This is the lower part of a slide-in battery for a toy quadcopter. Datum: the pack's front end, the middle of its width, and the top of the two rails it slides on, 14.6 to 17 mm apart.

The bay is 26.3 mm wide at the lid and 26.0 at the rails, and the pack ends flush with the aircraft's tail at 73 mm. A lid closes the tray 12.2 mm up. Inside lie a pouch cell of 23 x 50 x 10 mm, from 21.3 to 71.3 mm, which may swell, with a film thermistor 0.5 mm thick on top near its front end, and a circuit board of 23.2 x 18.6 x 1 mm, from 1.2 to 19.8 mm, with its underside 3.9 mm up. On the board, a power socket 9 mm wide faces forward, and a USB-C socket, which needs an opening of 9.2 x 3.5 mm, faces left at 12 mm.

The lid's latch sticks out 7 mm behind the tail and takes 5 N of thumb; the same hand must pull the pack out. A failing cell must not set the case alight. 100,000 a year.

A lithium cell in a child's hands asks for a case that puts itself out, so this is flame-retardant ABS, injection moulded with 1 mm walls. The grade must be rated UL 94 V-0 at 1 mm; many reach that only at 1.5 mm. The rating comes from a small burner, so the case must still be tried with a failing cell in it. The tray is 25.8 mm wide at the lid and its sides lean in by 0.7°, which drafts the mould and follows the bay.

The openings for both sockets are notches that run up to the rim. The core forms them, so the mould opens straight, and the board drops in from above with its sockets on. Four pads carry the board at its height, and two ribs stand between it and the cell. Above the cell 1.2 mm stay free for swelling, and 0.7 mm over the thermistor.

For the pull I add a grip under the latch: 14 mm wide, 7 mm out of the tail, with a lip 1.8 mm deep that a finger hooks behind while the thumb presses. It is 1.2 mm thick; 5 N at 6.4 mm gives about 10 MPa at its root.

CAD program (build123d, mm):

```python
"""Battery tray. The origin is the aircraft's: the brief's datum lies at y = -13.5, z = 8.4. The tail is toward +y, left is +x."""

from functools import cache
from build123d import *

DRAFT = 1.0
BACK = [
    (-68, 37.5, 12.6, 37, 12.9, 33, 13.1, 23),
    (-67.2, 41.6, 12.8, 41, 13.4, 35, 13.6, 23),
    (-65, 45.3, 13, 44.3, 14.5, 37.5, 14.8, 23),
    (-61, 47.8, 13.2, 46.5, 16, 39.5, 16.3, 23),
    (-55, 49.1, 13.3, 47.6, 16.4, 40, 16.9, 23),
    (-46, 49.5, 13.3, 48, 16.5, 39.3, 17.1, 23.4),
    (-37.5, 49.3, 13.2, 47.7, 16.6, 38.5, 17.5, 25),
    (-28, 48.8, 13.1, 47.1, 16.6, 37.9, 18.7, 26.4),
    (-20, 48.2, 13, 46.3, 16.6, 37.6, 21.9, 27),
    (-13, 47.5, 12.9, 45.6, 16.6, 37.4, 26.8, 27.2),
    (-6, 46.8, 12.8, 44.7, 16.6, 37, 33, 27.4),
    (0, 46.1, 12.7, 44, 16.6, 36.6, 35.5, 27.4),
    (6, 45.3, 12.6, 43.2, 16.6, 36, 33, 27.4),
    (13, 44.3, 12.5, 42.2, 16.6, 35.1, 26.8, 27.2),
    (20, 43.2, 12.4, 41.1, 16.6, 34, 21.9, 27),
    (28, 41.8, 12.2, 39.7, 16.6, 32.7, 18.7, 26.4),
    (37.5, 40, 11.9, 38, 16.6, 31.3, 17.5, 25),
    (50, 37, 11.3, 35.3, 15.8, 29.7, 16.3, 23),
    (56, 34.6, 10.7, 33.3, 14.9, 28.9, 15.2, 23),
    (59.5, 32.7, 10.3, 31.6, 14.3, 28.4, 14.5, 23)]
TAIL = BACK[-1][0]
PACK_HALF = 12.9
PACK_FRONT = -13.5
PACK_Z = (8.4, 21.6)
PACK_WALL = 1.0
PACK_BOARD_Y = (-12.3, 6.3)
PACK_BOARD_Z = 12.3
PACK_BOARD_T = 1.0
SOCKET = (9, 5.6, 4.4)
USB_Y = -1.5
USB_W = 9.2
GRIP_W, GRIP_END, GRIP_Z, GRIP_T, GRIP_LIP = 14, 66.5, 20.4, 1.2, 1.8
LID_Z = PACK_Z[1] - PACK_WALL
CUT = Mode.SUBTRACT


def slab(x0, x1, y0, y1, z0, z1, taper=0.0, r=0.0):
    """A block of this outline at z0, which narrows by taper on its way to z1; r rounds its upright edges."""
    with BuildPart() as block:
        with BuildSketch(Plane.XY.offset(z0)):
            with Locations(((x0 + x1) / 2, (y0 + y1) / 2)):
                RectangleRounded(abs(x1 - x0), abs(y1 - y0), r) if r else Rectangle(abs(x1 - x0), abs(y1 - y0))
        extrude(amount=z1 - z0)
        if taper:
            draft(block.faces().filter_by(lambda f: abs(f.normal_at().Z) < 0.1), Plane((0, 0, z0), z_dir=(0, 0, z1 - z0)), taper)
    return block.part


def pack_notches():
    """Openings for the power socket and the USB-C socket; tongues of the lid close them above."""
    low = PACK_BOARD_Z + PACK_BOARD_T - 0.1
    return [slab(-SOCKET[0] / 2 - 0.1, SOCKET[0] / 2 + 0.1, PACK_FRONT - 1, PACK_FRONT + 1.2, low, 22, -3.2), slab(PACK_HALF - 1.2, PACK_HALF + 1, USB_Y - USB_W / 2, USB_Y + USB_W / 2, low, 22, -3.2)]


@cache
def make_battery_tray():
    low, inner = PACK_Z[0], PACK_HALF - PACK_WALL
    with BuildPart() as tray:
        add(slab(-PACK_HALF, PACK_HALF, PACK_FRONT, TAIL, LID_Z, low, 0.7, 0.8))
        fillet(tray.faces().sort_by(Axis.Z)[0].edges(), 0.5)
        add(slab(-inner, inner, PACK_FRONT + PACK_WALL, TAIL - PACK_WALL, LID_Z, low + PACK_WALL, 0.7, 0.3), mode=CUT)
        # The grip: a finger hooks behind its lip while the thumb presses the latch
        add(slab(-GRIP_W / 2, GRIP_W / 2, TAIL - 0.9, GRIP_END, GRIP_Z, GRIP_Z - GRIP_T, r=0.4))
        add(slab(-GRIP_W / 2, GRIP_W / 2, GRIP_END - GRIP_T, GRIP_END, GRIP_Z - GRIP_T, GRIP_Z - GRIP_T - GRIP_LIP, DRAFT, 0.4))
        add([slab(s * (inner - 1.6), s * (inner + 0.2), y - 1.2, y + 1.2, PACK_BOARD_Z, low + 0.5) for s in (1, -1) for y in (PACK_BOARD_Y[0] + 0.7, PACK_BOARD_Y[1] - 0.7)])
        add([slab(s * (inner - 2), s * (inner + 0.2), PACK_BOARD_Y[1] + 0.2, PACK_BOARD_Y[1] + 1.3, PACK_BOARD_Z + 3, low + 0.5, -0.6) for s in (1, -1)])
        add(pack_notches(), mode=CUT)
    return tray.part


result = make_battery_tray()
```
